Design the piece between a linear module's rail and its motor adapter; it also houses the screw's thrust bearings. Distances run from the rail's end, heights from the bed.

- Bearings: two 6 × 15 × 5 side by side, from 2.6 to 12.6, axis at height 18.5. A 24 mm square clamp plate holds them with four M2.5 on a 16 mm square.
- Adapter: face at 53, spigot 33 × 1.5 on the axis, M3 at ±23, heights 17.5 and 36.
- Coupling: 20 across, tightened in place.
- Rail: M3 × 10 screws at ±22, heights 4.5 and 10.5; 3 mm dowels at ±13, height 3.5, standing out 4.
- Bumpers: soft 4 mm stems at ±14.5, height 17.4.
- Cover: rests at height 37, ends at 6.8, M2.5 at ±24, 2.8 from the rail.

Thrust is 63 N, plus a servo's weight. Motor and screw must line up within hundredths. 900 a year.

Motor and screw line up only if the bearing seat and the adapter's seat share one axis, so both are bored in one set-up. I mill the bracket from a 6061-T6 billet and anodise it.

The bearing wall is 8 mm thick, with a 12 mm boss in the middle. Its seat is 9.4 mm deep, so the 10 mm pair stands 0.6 mm proud and the clamp plate always bites on the rings. The flange for the adapter is 8 mm.

Between them the coupling has a room 32 mm wide, open at the top and at both sides for a key. What joins wall and flange is a floor 32 mm wide and two upper beams of 6.5 × 8 mm. The floor is 4.5 mm thick, but 3.0 mm in the middle, where the 30 mm bore runs through.

Feet thinned to 5 mm take the rail screws, and slots 6 mm wide in the flange let them through on their driver. A step at height 37 carries the cover.

The part in CadQuery (millimetres):

```python
"""Motor bracket."""

import math
import cadquery as cq

AXIS_Z = 18.5
LEAD_IN = 0.3
SIDES = (-1, 1)
PITCH = {2: 0.4, 2.5: 0.45, 3: 0.5, 4: 0.7}
CLEAR = {2: 2.4, 2.5: 2.9, 3: 3.4, 4: 4.5}
RAIL_L = 300
END_SCREW_Y = 22
END_SCREW_Z = (4.5, 10.5)
PIN_Y = 13
PIN_Z = 3.5
PIN_HOLE_D, PIN_HOLE_DEPTH, REAM_RUN_OUT = 3.02, 5, 1  # in the bearing wall, reamed to a slip fit
FIXED_BEARING = (6, 15, 5)
SHOULDER_D, NIP = 10, 0.6  # the outer rings stand proud of their boss even if the pair is 0.5 narrow (ISO 492), so the retainer always clamps them
RETAINER_PITCH = 16
WALL_W, WALL_BOTTOM, WALL_TOP = 55, 0.5, 37
PLATE_T = 9
FOOT_T = 5
NOTCH_Z = 16
BUMPER_Y = 14.5
BUMPER_Z = 17.4
BUMPER_HOLE_D = 3.6
BUMPER_HOLE_DEPTH = 5
BRACKET_L, FRAME_TOP, STEP_L, WALL_T, BOSS_T, FLANGE_T = 53, 41, 7, 8, 12, 8
SHOULDER_T = BOSS_T + NIP - 2 * FIXED_BEARING[2]
WEB_W, WEB_TOP = 32, 5
TOP_WINDOW_L, TOP_WINDOW_W, TOP_WINDOW_R, TOP_WINDOW_Z = 34, 42, 2.5, 30
SIDE_WINDOW_Z, SIDE_WINDOW_R = 33, 2.5
SPOT_D, SPOT_DEPTH, SPOT_CORNER, SPOT_BELOW = 38, 1, 10, 20  # relief round the bore, inside the flange
KEY_SLOT_W = 6  # the rail screws pass through the flange on their driver
PILOT_D = 30
SPIGOT_D = 33
SPIGOT_SEAT = 2
ADAPTER_SCREWS = [(s * 23, z) for z in (17.5, 36) for s in SIDES]
ADAPTER_TAP = 7
COVER_END, COVER_INSET = RAIL_L + STEP_L - 0.2, 4  # its holes lie alike at both ends, so it fits either way round
COVER_SCREW_X, COVER_SCREW_Y = (COVER_INSET - PLATE_T, COVER_END - COVER_INSET), 24
COVER_TAP = 7
FLANGE_X = BRACKET_L - FLANGE_T
END_SCREWS = [(s * END_SCREW_Y, z) for z in END_SCREW_Z for s in SIDES]
PINS = [(s * PIN_Y, PIN_Z) for s in SIDES]
BUMPERS = [(s * BUMPER_Y, BUMPER_Z) for s in SIDES]
KEY_SLOTS = [(s * END_SCREW_Y, sum(END_SCREW_Z) / 2) for s in SIDES]
KEY_SLOT_L = END_SCREW_Z[1] - END_SCREW_Z[0] + KEY_SLOT_W
RETAINER_HOLES = [(a * RETAINER_PITCH / 2, b * RETAINER_PITCH / 2) for a in SIDES for b in SIDES]
RETAINER_SCREWS = [(y, AXIS_Z + z) for y, z in RETAINER_HOLES]
COVER_SCREWS = [(x, s * COVER_SCREW_Y) for x in COVER_SCREW_X for s in SIDES]


def on_face(x, way):
    """A workplane on a face across the module at x, which looks along way."""
    return cq.Workplane(cq.Plane(origin=(x, 0, 0), xDir=(0, way, 0), normal=(way, 0, 0)))


def drill_depth(size, depth):
    """How deep the tap drill's full diameter goes under a thread of that depth."""
    return depth + 2.5 * PITCH[size]


def drilled(*steps):
    """A blind hole under z = 0 from steps of (diameter, depth), ending in the drill's point."""
    outline, top = [(0, 0)], 0
    for d, depth in steps:
        outline += [(d / 2, -top), (d / 2, -depth)]
        top = depth
    outline.append((0, -top - steps[-1][0] / 2 * math.tan(math.radians(20))))
    return cq.Workplane("XZ").polyline(outline).close().revolve(360, (0, 0), (0, 1)).val()


def tapped(size, depth):
    return drilled((size, depth), (size - PITCH[size], drill_depth(size, depth)))


def ream_drill(d):
    """The stock drill that goes before a reamer."""
    return round(d - 0.1, 1)


def cut_holes(body, plane, spots, hole):
    """Cut the same blind hole at each of the spots on a workplane."""
    return body.copyWorkplane(plane).pushPoints(spots).cutEach(lambda loc: hole.moved(loc), True)


def side_window():
    """The corners of a side window in x and z. It is open downward, and takes in the notch for the rail screws."""
    return [(FOOT_T, -5), (FLANGE_X, -5), (FLANGE_X, SIDE_WINDOW_Z), (WALL_T, SIDE_WINDOW_Z), (WALL_T, NOTCH_Z), (FOOT_T, NOTCH_Z)]


def spot_corner(side, angle):
    """A point on a lower corner of the relief, at an angle below the horizontal."""
    below = math.radians(SPOT_BELOW)
    r = SPOT_D / 2 - SPOT_CORNER
    a = math.radians(angle)
    return (
        side * (r * math.cos(below) + SPOT_CORNER * math.cos(a)),
        AXIS_Z - r * math.sin(below) - SPOT_CORNER * math.sin(a),
    )


bracket = (
    cq.Workplane("XZ")
    .polyline([(0, WALL_BOTTOM), (BRACKET_L, WALL_BOTTOM), (BRACKET_L, FRAME_TOP), (STEP_L, FRAME_TOP), (STEP_L, WALL_TOP), (0, WALL_TOP)])
    .close()
    .extrude(WALL_W / 2, both=True)
)

window = (
    cq.Workplane("XZ", origin=(0, -WEB_W / 2, 0))
    .polyline(side_window())
    .close()
    .extrude(WALL_W)
    .edges("|Y and (>Z or <X)")
    .fillet(SIDE_WINDOW_R)
)
bracket = bracket.cut(window).cut(window.mirror("XZ"))

# the coupling's room
room = (
    cq.Workplane("XY")
    .box(FLANGE_X - BOSS_T, WEB_W, FRAME_TOP, centered=(False, True, False))
    .translate((BOSS_T, 0, WEB_TOP))
)
top_window = (
    cq.Workplane("XY")
    .box(TOP_WINDOW_L, TOP_WINDOW_W, FRAME_TOP, centered=(False, True, False))
    .edges("|Z")
    .fillet(TOP_WINDOW_R)
    .translate((BOSS_T, 0, TOP_WINDOW_Z))
)
bracket = bracket.cut(room).cut(top_window)

spot = (
    on_face(FLANGE_X, 1)
    .moveTo(*spot_corner(1, SPOT_BELOW))
    .threePointArc((0, AXIS_Z + SPOT_D / 2), spot_corner(-1, SPOT_BELOW))
    .threePointArc(spot_corner(-1, SPOT_BELOW + 45), spot_corner(-1, SPOT_BELOW + 90))
    .lineTo(*spot_corner(1, SPOT_BELOW + 90))
    .threePointArc(spot_corner(1, SPOT_BELOW + 45), spot_corner(1, SPOT_BELOW))
    .close()
    .extrude(SPOT_DEPTH)
)
bracket = bracket.cut(spot)

# the adapter's seat and the bearings' are in line, H6
bracket = (
    bracket.copyWorkplane(on_face(BRACKET_L, 1))
    .pushPoints([(0, AXIS_Z)])
    .cskHole(SPIGOT_D, SPIGOT_D + 2 * LEAD_IN, 90, SPIGOT_SEAT)
    .copyWorkplane(on_face(BRACKET_L, 1))
    .pushPoints([(0, AXIS_Z)])
    .hole(PILOT_D, BRACKET_L - BOSS_T)
    .copyWorkplane(on_face(BRACKET_L, 1))
    .pushPoints([(0, AXIS_Z)])
    .hole(SHOULDER_D)
    .copyWorkplane(on_face(BOSS_T, 1))
    .pushPoints([(0, AXIS_Z)])
    .cskHole(FIXED_BEARING[1], FIXED_BEARING[1] + 2 * LEAD_IN, 90, BOSS_T - SHOULDER_T)
)

bracket = (
    bracket.copyWorkplane(on_face(0, -1))
    .pushPoints(RETAINER_SCREWS)
    .hole(2.5, BOSS_T)
    .copyWorkplane(on_face(0, -1))
    .pushPoints(END_SCREWS)
    .hole(CLEAR[3], FOOT_T)
)

key_slots = on_face(FLANGE_X, 1).pushPoints(KEY_SLOTS).slot2D(KEY_SLOT_L, KEY_SLOT_W, 90).extrude(FLANGE_T)
bracket = bracket.cut(key_slots)

bracket = bracket.copyWorkplane(on_face(BRACKET_L, 1)).pushPoints(ADAPTER_SCREWS[:2]).hole(3, FLANGE_T)
bracket = cut_holes(bracket, on_face(BRACKET_L, 1), ADAPTER_SCREWS[2:], tapped(3, ADAPTER_TAP))

# Blind holes for guide pins and bumpers, in the face on the rail.
bracket = (
    bracket.copyWorkplane(on_face(0, -1))
    .pushPoints(PINS)
    .cskHole(PIN_HOLE_D, PIN_HOLE_D + 2 * LEAD_IN, 90, PIN_HOLE_DEPTH)
)
bracket = cut_holes(bracket, on_face(0, -1), PINS, drilled((ream_drill(PIN_HOLE_D), PIN_HOLE_DEPTH + REAM_RUN_OUT)))
bracket = cut_holes(bracket, on_face(0, -1), BUMPERS, drilled((BUMPER_HOLE_D, BUMPER_HOLE_DEPTH)))

bracket = cut_holes(
    bracket,
    cq.Workplane("XY", origin=(0, 0, WALL_TOP)),
    [(x - RAIL_L, y) for x, y in COVER_SCREWS[2:]],
    tapped(2.5, COVER_TAP),
)

result = bracket
```
